Three gear wheels on one axis drive the wrist of a robot. The outermost runs in two ball bearings at the joint between an aluminium gear housing and the forearm, and something must hold those bearings. Distances are from the joint face, positive into the forearm.

- Gear housing: bore 150 mm, 8 mm deep; behind it 140 mm is free. The wheel's teeth end at −37 mm.
- Forearm: bore 150 mm, 24 mm deep; beyond it a rough bore of 134 mm.
- Bearings: 80 × 110 × 16 mm, at −32 to −16 and at 12 to 28. Their outer rings slide in their seats.
- Shaft seal: 80 × 110 × 10 mm, at 31 to 41.
- The gear housing's grease must not pass into the forearm, on any path.
- Tooth forces add up to less than 4 kN, in either direction.
- The wheels are assembled with their bearings on the bench and go in as one.
- Needed: 1,500 a year.

The two bores leave a pocket 32 mm long and 150 mm across. A rim 31.9 mm long and 149.95 mm across fills it, so the ring is centred in both castings and trapped between them without screws.

Inside, both bearings and the seal have 110 mm seats. A 102 mm land from −16 to 12 gives each bearing a 4 mm shoulder and sets their spacing.

Outside, the ring steps down to 130 mm toward the gears and to 126 mm in the forearm, clear of the 140 and 134 mm bores. The walls are 10 and 8 mm, ample for 4 kN.

Grease could still creep round the rim. A groove 3.4 mm wide, with a floor of 146 mm, takes a 2.5 mm O-ring that is squeezed by a fifth in the forearm's bore.

It starts as C45 tube, which saves boring out the middle. The rim and the first seat are cut in one chucking, which keeps them concentric.

The part in OpenSCAD (millimetres):

```openscad
// Bearing ring.

$fn = 360;

PLAY = 0.05;
LEAD_IN = 0.5;

// steps of [diameter, z where it ends]
START = -32;
OUTSIDE = [[130, -8], [150 - PLAY, 10.3], [146, 13.7], [150 - PLAY, 24 - 2 * PLAY], [126, 42]];
INSIDE = [[110, -16], [102, 12], [110, 42]];

function reversed(points) = [for (i = [len(points) - 1 : -1 : 0]) points[i]];

// Whether a step's edge stands out beside its neighbour, or ends the part.
function proud(steps, k, other, way) =
    other < 0 || other >= len(steps) || (steps[other][0] - steps[k][0]) * way > 2 * LEAD_IN;

// The corners [radius, z] along a stepped shaft or bore, with a lead-in on each edge that stands out.
function stepped(start, steps, inside = false) =
    let (way = inside ? 1 : -1)
    [for (k = [0 : len(steps) - 1])
        let (
            r = steps[k][0] / 2,
            low = k == 0 ? start : steps[k - 1][1],
            high = steps[k][1],
            low_proud = proud(steps, k, k - 1, way),
            high_proud = proud(steps, k, k + 1, way)
        )
        each [
            if (low_proud) [r + way * LEAD_IN, low],
            [r, low + (low_proud ? LEAD_IN : 0)],
            [r, high - (high_proud ? LEAD_IN : 0)],
            if (high_proud) [r + way * LEAD_IN, high]
        ]
    ];

module turn(start, outside, inside) {
    rotate_extrude()
        polygon(concat(stepped(start, outside), reversed(stepped(start, inside, true))));
}

turn(START, OUTSIDE, INSIDE);
```
